A spraying drone lands on two runners, and this is the runner itself. Datum: its middle, with y along it. Two legs join it through fittings centred at y ±66, each 34 mm long with an 18.2 mm round bore and an M4 bolt crossing it roughly level. A rubber shoe slips over each end and touches the ground about 8.5 mm inboard of that end. The two contact points should lie at least 400 mm apart so that the aircraft doesn't rock on furrows. In the worst landing each shoe takes 210 N upward. It meets mud, fertiliser and a daily hose, and every gram costs flying time. We need 6,000 a year.

The fittings' bores call for a round 18 mm section, and low mass calls for a tube. At 468 mm long it puts the shoes' contact points 451 mm apart.

Landing bends the overhang. From the shoe to the leg's bolt is 225 − 66 = 159 mm, so 210 N gives 33 N m. An 18 mm tube with a 1 mm wall has a section modulus of 215 mm³, which makes 155 MPa. Drawn 7075-T6 yields near 500 MPa, so that leaves room for a worse landing than planned.

The only features are two 4.2 mm cross holes at ±66 mm. They run roughly level, close to the neutral axis, and cost little strength. The tube is sawn, drilled in a jig and anodised against fertiliser.

The part in build123d (millimetres):

```python
"""Skid. It runs along y from one end at y = 0, so the brief's datum, its middle, lies at y = 234."""

import math
from collections import namedtuple
from build123d import *

SKID_D = 18
SKID_HALF = 234
SKID_WALL = 1
LEG_Y = 66
BOLT_FLAT = 13.5
CROSS_HOLE = 4.2
Drilling = namedtuple("Drilling", "at along d depth tap tap_depth ream countersink", defaults=(0, 0, 0, 0))


def tan(degrees):
    return math.tan(math.radians(degrees))


def revolved(profile, plane=Plane.XY):
    """A solid of revolution about the plane's normal, from its (radius, height) corners."""
    with BuildPart() as solid:
        with BuildSketch(Plane(plane.origin, plane.x_dir, -plane.y_dir)):
            Polygon(*profile, align=None)
        revolve(axis=Axis(plane.origin, plane.z_dir))
    return solid.part


def drill(holes):
    """Cuts drilled, reamed and tapped holes into the piece that is being built."""
    cutters = []
    for hole in holes:
        r = (hole.ream or hole.d) / 2
        mouth = [(hole.tap / 2, -1), (hole.tap / 2, hole.tap_depth), (r, hole.tap_depth)] if hole.tap else [(r, -1)]
        if hole.countersink:
            mouth = [(hole.countersink / 2 + 1, -1), (r, hole.countersink / 2 - r)]
        cutters.append(revolved([(0, -1), *mouth, (r, hole.depth), (0, hole.depth + r / tan(59))], Plane(hole.at, z_dir=hole.along)))
    add(cutters, mode=Mode.SUBTRACT)


OUTWARD = Vector(1, 0, 0)


def cross_hole(y, z, d, flat=BOLT_FLAT):
    return Drilling((flat, y, z), -OUTWARD, d, 2 * flat + 1)


SKID_HOLES = [cross_hole(SKID_HALF + y, 0, CROSS_HOLE, SKID_D / 2) for y in (LEG_Y, -LEG_Y)]
d = SKID_D
wall = SKID_WALL
length = 2 * SKID_HALF
holes = SKID_HOLES
plane = Plane.ZX

with BuildPart() as cut:
    with BuildSketch(plane):
        Circle(d / 2)
        Circle(d / 2 - wall, mode=Mode.SUBTRACT)
    extrude(amount=length)
    drill(holes)

result = cut.part
```
